- Job: ties two upright posts of a measuring machine's welded stand together, one rail near the floor and one at the top of the posts.
- Posts: 100 × 100 square steel tube with corner radius 10. The clear distance between them is 375, and they are 353 tall.
- Datum: the face of the first post. A sheet skirt of about 7 kg hangs on the upper rail's top face, by M6 screws on the rail's centre line at 175 and 300.
- The upper rail's top is level with the posts' tops.
- Load: about 200 N sideways at the top of the stand, each time the machine's bridge is stopped. The weight above goes straight down the posts.
- Environment: indoor, dry, beside a machining hall.
- Number: 1,200 a year.

The rail has to stop the posts from racking and give the skirt something to screw into. Rectangular tube in S235 does both and welds well to the posts. It is sawn square to 375.

The section is 60 × 100, standing upright. At 60 wide it lands on the post's 80 wide flat, so no weld has to bridge a rounded corner. The 100 of height spreads the weld up the post, where a racking load needs it.

The wall is 6. That gives an M6 thread six full turns, so the skirt's screws need no nuts inside a closed tube. The two threads, at 175 and 300, go through the top wall only. Every rail gets them, so the lower and upper rails are the same piece. The coating follows once the stand is welded.

CAD program (CadQuery, mm):

```python
"""Stand short rail."""

import cadquery as cq

STAND_FRONT, SUPPORT_SPAN = 300, 950  # the three supports lie round the middle of the measuring area
POST = 100
RAIL_W, RAIL_H, RAIL_WALL = 60, 100, 6
SKIRT_FRONT = 195
SKIRT_L = 1260
SKIRT_Y = SKIRT_FRONT + SKIRT_L / 2
SKIRT_SCREWS = (175, 300)

SKIRT_STATIONS = sorted(SKIRT_Y + side * y for side in (-1, 1) for y in SKIRT_SCREWS)

width = RAIL_W
height = RAIL_H
wall = RAIL_WALL
length = SUPPORT_SPAN / 2 - POST
holes = [(y - STAND_FRONT - POST / 2, 0) for y in SKIRT_STATIONS[:2]]

bore = (
    cq.Workplane("YZ")
    .rect(width - 2 * wall, height - 2 * wall)
    .extrude(length)
    .edges("|X")
    .fillet(wall)
)

tube = (
    cq.Workplane("YZ")
    .rect(width, height)
    .extrude(length)
    .edges("|X")
    .fillet(2 * wall)
    .cut(bore)
)

drills = (
    cq.Workplane("XY", origin=(0, 0, height / 2 - wall))
    .pushPoints(holes)
    .circle(6 / 2)
    .extrude(wall + 0.5)
)

result = tube.cut(drills)
```
